- Outrigger for two helical antennas at the side of a drone's body.
- Datum: the body's centre; x outward, y to the tail.
- It lies on a flat aluminium deck that ends at about x 128. The deck has M3 threads at x 112 and 122, y ±48.
- It leaves the body through two openings in the shell at y ±48, each 17 mm wide and 3.5 mm high above the deck.
- Each antenna stands on a post with an 18 mm foot and an M10 × 1 stub, 9 mm long, with a 5 mm nut below. The posts are at x 150, y ±70.
- Worst load: a 30 N knock against an antenna's tip, 99 mm above this piece.
- Weather and vibration; the lighter the better.
- 100 a year.

Everything lies in one plane, so a flat laser-cut piece will do, and only its thickness has to be settled.

A knock gives 30 N × 99 mm = 3 N·m. Each antenna stands near one of the two tongues, so I let that one carry it all. At the outer screw the 16 mm tongue has 12.6 mm of metal left. In 3 mm sheet that is 3,000 / 18.9 mm³, about 160 MPa, which 6061-T6 stands. In 2 mm sheet it would be over 350 MPa, and the rail would stay bent. Three millimetres also passes the openings and leaves the stub enough thread for its nut.

Outside the body the rail is a rounded bar, 26 mm wide, so the posts' 18 mm feet sit fully on it. A long slot between them, 10 mm wide, saves about 8 g. The tongues' inner corners get a 2 mm radius against cracks.

The part in build123d (millimetres):

```python
"""Antenna rail. The origin is at the body's centre, and outward is -x here."""

from build123d import *

M3_CLEAR = 3.4
STUB = (10, 9)
HELIX_X = -150
HELIX_Y = 70
RAIL_W, RAIL_T, RAIL_TONGUE, RAIL_TONGUE_Y, RAIL_IN = 26, 3, 16, 48, -106
RAIL_SCREWS = [(x, s * RAIL_TONGUE_Y) for x in (-112, -122) for s in (1, -1)]


def area(x, y, mode=Mode.ADD):
    with Locations((sum(x) / 2, sum(y) / 2)):
        Rectangle(abs(x[1] - x[0]), abs(y[1] - y[0]), mode=mode)


def holes(places, d):
    with Locations(*places):
        Circle(d / 2, mode=Mode.SUBTRACT)


with BuildPart() as rail:
    with BuildSketch() as outline:
        with Locations((HELIX_X, 0)):
            SlotCenterToCenter(2 * HELIX_Y, RAIL_W, rotation=90)
            SlotCenterToCenter(2 * HELIX_Y - 50, RAIL_W - 16, rotation=90, mode=Mode.SUBTRACT)
        for s in (1, -1):
            area((HELIX_X + RAIL_W / 2 - 1, RAIL_IN), (s * RAIL_TONGUE_Y - RAIL_TONGUE / 2, s * RAIL_TONGUE_Y + RAIL_TONGUE / 2))
        fillet([v for v in outline.vertices() if v.X > HELIX_X + RAIL_W / 2 - 1 and abs(v.Y) < HELIX_Y - 1], 2)
        holes([(HELIX_X, HELIX_Y), (HELIX_X, -HELIX_Y)], STUB[0] + 0.3)
        holes(RAIL_SCREWS, M3_CLEAR)
    extrude(amount=RAIL_T)

result = rail.part
```
